We need one half of the little finger for a see-through, life-size hand that taps in the air. The finger is curled as over a keyboard and split along its middle plane; yours is the half away from the thumb.

Datum: the knuckle pin's axis in the split plane; x to the thumb, y to the back of the hand, z up the finger. The tip is at y −29, z 51.

- Lever inside: neck 4.4 (x) by 6 (y) at z 7 to 9.5; stem side at x −2.2; cross pin 3 across, reaching x −5.5, at z 20. No play is allowed.
- Other half: clearance holes for ST2.2 × 9.5 screws at (y 0, z 28) and (−20.3, 50.2), heads seated at x 3.2, and counterbores 4.9 wide and 0.8 deep in its split face.
- Knuckle cheeks end at z 5.6. The hand's end wall crosses your outer side near z 10, with its opening's edge at x −8.4.

Someone may push the tip with 10 N. 50,000 a year.

The finger must be clear, hold its lever without play and leave a simple mould. I mould it in clear ABS, 1.5 mm thick. The curl lies in the split plane, so the half draws straight off.

The root is domed and starts at z 7, which keeps it above the cheeks and narrow where the end wall passes.

With 10 N at the tip, the cross pin takes 10 × 52 / 12.3 = 42 N, shared by two halves. On 3 × 3 mm of socket that is 2.3 MPa. The socket is 2.95 at its mouth and tapers. Its boss stands 0.025 past the stem's side, and the neck's notch is 5.95 wide, so closing the screws pinches the lever at all three places.

Two bosses, 4.7 across with 1.8 pilots, stand 0.8 past the split and enter the counterbores, which line up the halves. The screws get about 7 mm of thread. Joint lines and wrinkles are only 0.4 deep.

The part in CadQuery (millimetres):

```python
"""Little shell."""

import math
import cadquery as cq


def sin(a):
    return math.sin(math.radians(a))


def cos(a):
    return math.cos(math.radians(a))


def tan(a):
    return math.tan(math.radians(a))


BOTH = (1, -1)
DRAFT, SKIN_DRAFT, LEAD_IN = 0.6, 2, 0.3
LINE_WIDTH, LINE_DEPTH = 0.8, 0.4
PILOT = 1.8
BOSS, SPIGOT = 4.7, 0.8
SHELL_REACH = 28
LENGTHS, BENDS, WIDTHS, DEPTHS, SCREWS = (33, 19, 19), (33, 50), (8.5, 9.2, 9.5, 8.8), (9, 9, 8.5, 8), (28, 9)
DIGIT_WALL, FINGER_FULLNESS = 1.5, 2.6
ROOT_AT, ROOT_ROUND, NAIL = 7, 7, 14
WRINKLE, WRINKLE_FAN, ROOT_CREASES = 7, 16, (17, 20)  # over the first joint, and under the first bone
STEM = (4.4, 3.2)
CROSS_AT = 20
CROSS = 3
NECK = 6
GRIP = 0.05  # by which a finger's halves pinch the lever's cross pins, neck and stem
DIGIT_REACH = 14


def running(steps):
    """Sums of the steps so far, from 0."""
    sums = [0]
    for step in steps:
        sums.append(sums[-1] + step)
    return sums


def span_at(run, distance):
    """Index of the span of a running sum that holds a distance."""
    return min(sum(start <= distance for start in run), len(run) - 1) - 1


def finger_joints():
    """Knuckle, both joints and tip, each with the heading of the bone that ends there."""
    joints = [(cq.Vector(0, 0, 0), 0)]
    for length, heading in zip(LENGTHS, running(BENDS)):
        joints.append((joints[-1][0] + cq.Vector(-sin(heading), cos(heading), 0) * length, heading))
    return joints


def finger_screws():
    (tip, heading), (first, second) = finger_joints()[3], SCREWS
    return [(0, first), (tip.x + second * sin(heading), tip.y - second * cos(heading))]


def peg(at, start, end, d, d_end):
    """A round cone square to the parting plane, from start down to end."""
    return cq.Solid.makeCone(d / 2, d_end / 2, start - end, cq.Vector(start, *at), cq.Vector(-1, 0, 0))


def cored(at, mouth, floor, d):
    """A deep hole, d across at its mouth, with draft."""
    return peg(at, mouth, floor, d, d - 2 * (mouth - floor) * tan(DRAFT))


def lead_in(at, mouth, d):
    """The chamfer at the mouth of a bore."""
    return peg(at, mouth, mouth - LEAD_IN - 0.1, d + 2 * LEAD_IN, d - 0.2)


def pillar(at, d, top, root):
    """A round boss square to the parting plane, with draft."""
    return peg(at, top, root, d, d + 2 * (top - root) * tan(DRAFT))


def evened(rows, count):
    """Rows at even steps, on smooth curves through the given ones."""
    gaps = [(math.dist(a[:2], b[:2]) + math.dist(a[2:4], b[2:4])) / 2 for a, b in zip(rows, rows[1:])]
    rates = [[(v - u) / g for u, v in zip(a, b)] for a, b, g in zip(rows, rows[1:], gaps)]
    slopes = [
        rates[0],
        *(
            [(p * h + q * g) / (g + h) if p * q else 0 for p, q in zip(a, b)]
            for a, b, g, h in zip(rates, rates[1:], gaps, gaps[1:])
        ),
        rates[-1],
    ]
    run, out = running(gaps), []
    for i in range(count + 1):
        k = span_at(run, run[-1] * i / count)
        t, g = (run[-1] * i / count - run[k]) / gaps[k], gaps[k]
        out.append(tuple(
            (1 + 2 * t) * (1 - t) ** 2 * a + t * (1 - t) ** 2 * g * p + t * t * (3 - 2 * t) * b + t * t * (t - 1) * g * q
            for a, b, p, q in zip(rows[k], rows[k + 1], slopes[k], slopes[k + 1])
        ))
    return out


def arch(row, spans):
    """Points of a half section from rim to rim, at even distances: a superellipse with draft."""
    ax, ay, bx, by, high, full = row
    middle = cq.Vector(ax + bx, ay + by, 0) * 0.5
    across = cq.Vector(bx - ax, by - ay, 0).normalized()
    half = math.hypot(bx - ax, by - ay) / 2
    fine = []
    for k in range(241):
        c, s = -cos(k * 0.75), sin(k * 0.75)
        r = (abs(c) ** full + abs(s) ** full) ** (-1 / full)
        fine.append((c * r * (half - tan(SKIN_DRAFT) * high * s * r), s * r * high))
    run = running(math.dist(p, q) for p, q in zip(fine, fine[1:]))
    points = []
    for j in range(spans + 1):
        i = span_at(run, run[-1] * j / spans)
        t = (run[-1] * j / spans - run[i]) / (run[i + 1] - run[i])
        u, h = (p + (q - p) * t for p, q in zip(fine[i], fine[i + 1]))
        points.append(middle + across * u + cq.Vector(0, 0, h))
    return points


def sunk(arches, depth):
    """The same sections, depth under the surface."""
    out = []
    for i, points in enumerate(arches):
        across = (points[-1] - points[0]).normalized()
        ahead, section = cq.Vector(0, 0, 1).cross(across), []
        for j, p in enumerate(points):
            if j == 0:
                inward = across
            elif j == len(points) - 1:
                inward = across * -1
            else:
                inward = ahead.cross(points[j + 1] - points[j - 1]).normalized()
            way = arches[min(i + 1, len(arches) - 1)][j] - arches[max(i - 1, 0)][j]
            section.append(p + inward * (depth * min(math.hypot(1, way.dot(inward) / way.dot(ahead)), 1.6)))
        out.append(section)
    return out


def domed(points, depth):
    """Sections that close an end over depth."""
    middle = (points[0] + points[-1]) * 0.5
    ahead = cq.Vector(0, 0, 1).cross(points[-1] - points[0]).normalized()
    return [[middle + (p - middle) * cos(a) + ahead * (depth * sin(a)) for p in points] for a in (17, 34, 50, 66, 81)]


def skin(rows, depth, domes, steps=21, spans=10):
    """A smooth half body on one side of the parting plane, depth under the outer surface. It runs a little past the plane."""
    arches = sunk([arch(row, spans) for row in evened(rows, steps)], depth)
    arches = domed(arches[0], depth - domes[0])[::-1] + arches + domed(arches[-1], domes[1] - depth)
    wires, past = [], 0.4 + depth / 4
    for points in arches:
        across, crown = (points[-1] - points[0]).normalized(), max(p.z for p in points)
        points = [cq.Vector(p.x, p.y, past * (1 - p.z / crown) ** 2 - p.z) for p in points]
        pace = sum((q - p).Length for p, q in zip(points, points[1:])) / spans
        ends = [(across * tan(SKIN_DRAFT) + cq.Vector(0, 0, -way)).normalized() * pace for way in BOTH]
        wires.append(cq.Wire.assembleEdges([
            cq.Edge.makeSpline(points, tangents=ends, parameters=list(range(spans + 1)), scale=False),
            cq.Edge.makeLine(points[-1], points[0]),
        ]))
    return cq.Workplane(obj=cq.Solid.makeLoft(wires).moved(cq.Location(cq.Plane.named("YZ"))))


def finger_skin(depth=0):
    joints = finger_joints()

    def row(point, heading, along, pad, back, width):
        middle = point + cq.Vector(-sin(heading), cos(heading), 0) * along
        out = cq.Vector(cos(heading), sin(heading), 0)
        a, b = middle - out * pad, middle + out * back
        return a.x, a.y, b.x, b.y, width, FINGER_FULLNESS

    rows = [row(*joints[0], ROOT_AT + ROOT_ROUND, DEPTHS[0], DEPTHS[0], WIDTHS[0])]
    for k, bend in enumerate(BENDS, 1):
        (point, heading), d = joints[k], DEPTHS[k]
        reach = d * tan(bend / 2) + 3
        rows.append(row(point, heading, -reach, d, d - 0.4, WIDTHS[k] - 0.1))
        rows.append(row(point, heading + bend / 2, 0, d / cos(bend / 2), d + 0.2, WIDTHS[k]))
        rows.append(row(point, heading + bend, reach, d - 0.2, d - 0.6, WIDTHS[k] - 0.3))
    rows.append(row(*joints[3], 1 - DEPTHS[3], DEPTHS[3], DEPTHS[3] - 0.4, WIDTHS[3]))
    return skin(rows, depth, (ROOT_ROUND, DEPTHS[3] - 1))


def beyond(reach):
    """A slab on the far side of the parting plane."""
    return (
        cq.Workplane("XY")
        .box(reach, 160 + 2 * reach, 170 + 2 * reach, centered=False)
        .translate((0, -80 - reach, -20 - reach))
    )


def screw_boss(at):
    """One half of a screw joint. The halves meet in a spigot."""
    return cq.Workplane(obj=pillar(at, BOSS, SPIGOT, -DIGIT_REACH)).cut(cored(at, SPIGOT, -DIGIT_REACH, PILOT))


def stem_notch():
    """Tight on the lever's neck, and flared where the two halves meet."""
    w, d = (STEM[0] - GRIP) / 2, (NECK - GRIP) / 2
    edge = [(w, d), (2 * LEAD_IN, d), (0, d + LEAD_IN), (-2 * LEAD_IN, d), (-w, d)]
    return (
        cq.Workplane("XY", origin=(0, 0, ROOT_AT - 1))
        .polyline(edge + [(-x, -y) for x, y in edge])
        .close()
        .extrude(5)
    )


def finger_inside():
    """Screw bosses, and the boss that bears on the lever's stem. Its socket is sized at the mouth, and has the cross pin's taper."""
    at, mouth = (0, CROSS_AT), -(STEM[0] - GRIP) / 2
    bosses = (
        cq.Workplane(obj=pillar(at, CROSS + 2.4, mouth, -DIGIT_REACH))
        .cut(cored(at, mouth, -DIGIT_REACH, CROSS - GRIP))
        .cut(lead_in(at, mouth, CROSS - GRIP))
    )
    for screw in finger_screws():
        bosses = bosses.union(screw_boss(screw))
    return bosses


def nail_line():
    """A curved slot with round ends, around the nail."""
    (tip, heading), back = finger_joints()[3], DEPTHS[3]
    points = [cq.Vector(back + 1.5, -NAIL, 0), cq.Vector(back - 2.6, -NAIL / 2, 0), cq.Vector(back - 1.5, 1, 0)]
    arc = cq.Edge.makeThreePointArc(*points)
    centre, r, half = arc.arcCenter(), arc.radius(), LINE_WIDTH / 2
    far, near = ([centre + (p - centre) * ((r + way * half) / r) for p in points] for way in BOTH)
    first, last = points[0] - arc.tangentAt(0) * half, points[2] + arc.tangentAt(1) * half
    return (
        cq.Workplane(cq.Plane(origin=(0, tip.x, tip.y), xDir=(0, cos(heading), sin(heading)), normal=(1, 0, 0)))
        .moveTo(far[0].x, far[0].y)
        .threePointArc(far[1], far[2])
        .threePointArc(last, near[2])
        .threePointArc(near[1], near[0])
        .threePointArc(first, far[0])
        .close()
        .extrude(-SHELL_REACH)
    )


def finger_recesses():
    """Shallow grooves in the skin, along lines drawn on its parting plane."""
    joints = finger_joints()

    def turned(point, angle, along):
        return cq.Location(point, cq.Vector(0, 0, 1), angle) * cq.Location(cq.Vector(along, 0, 0))

    folds = [turned(point, heading + bend / 2, -1) for (point, heading), bend in zip(joints[1:], BENDS)]
    wrinkles = [turned(joints[1][0], BENDS[0] / 2 + u * WRINKLE_FAN, DEPTHS[1]) for u in BOTH]
    creases = [cq.Location(cq.Vector(-DEPTHS[0], along, 0)) for along in ROOT_CREASES]
    lines = (
        cq.Sketch()
        .push(folds)
        .rect(26, LINE_WIDTH)
        .reset()
        .push(wrinkles + creases)
        .slot(WRINKLE - LINE_WIDTH, LINE_WIDTH)
        .reset()
    )
    return (
        cq.Workplane("YZ")
        .placeSketch(lines)
        .extrude(-SHELL_REACH)
        .union(nail_line())
        .cut(finger_skin(LINE_DEPTH))
    )


outer = finger_skin()
room = finger_skin(DIGIT_WALL)

# All that a half shell leaves free toward its parting plane.
hollow = room.union(beyond(20)).cut(finger_inside())

result = (
    outer.union(beyond(10))
    .cut(hollow)
    .cut(stem_notch())
    .cut(finger_recesses())
)
```
